Cover for the vehicle controller's metal case, which sits under the deck of an outdoor robot. It has to press a foam seal evenly and come off for board repairs.

The case is 210 × 136 mm outside. Its top rim is flat and 5 mm wide. Just inside the rim runs a step, 5 mm wide and 2 mm deep, holding foam 3 mm thick. The cover should come to rest on the rim itself. From the case's centre, M5 threads lie at ±99, ±62 mm, and there are no others.

Nothing stands on the cover. The sockets are all in the case's side. It sees damp air, some splashing and vibration. 200 a year.

A flat plate is enough, since the case already has the step for the seal. Once the plate rests on the rim, the foam is squeezed from 3 to 2 mm, whatever the screws' torque.

The foam pushes the plate up between the screws, which are 198 mm apart on the long sides. Stiffness decides the thickness there: a 2 mm plate would bow 3.4 times as far as a 3 mm one, so I take 3 mm. Whether the foam still seals halfway along must be tested with water.

The outline is the case's, 210 × 136 mm, with 2 mm corners. Four 5.5 mm holes pass the M5 screws.

Aluminium 5052 is laser cut in one pass, with no bends or threads, and left bare, since it withstands the damp.

The model, in CadQuery:

```python
"""Controller lid."""

import cadquery as cq

CASE = (210, 136, 42)
CASE_SCREW_IN = 6
LID_T = 3


def corners(w, h, inset=0):
    return [(u * (w / 2 - inset), v * (h / 2 - inset)) for u in (-1, 1) for v in (-1, 1)]


CASE_HOLES = corners(*CASE[:2], CASE_SCREW_IN)

result = (
    cq.Workplane("XY")
    .box(*CASE[:2], LID_T, centered=(True, True, False))
    .edges("|Z")
    .fillet(2)
    .faces(">Z")
    .workplane(origin=(0, 0, LID_T))
    .pushPoints(CASE_HOLES)
    .hole(5.5)
)
```
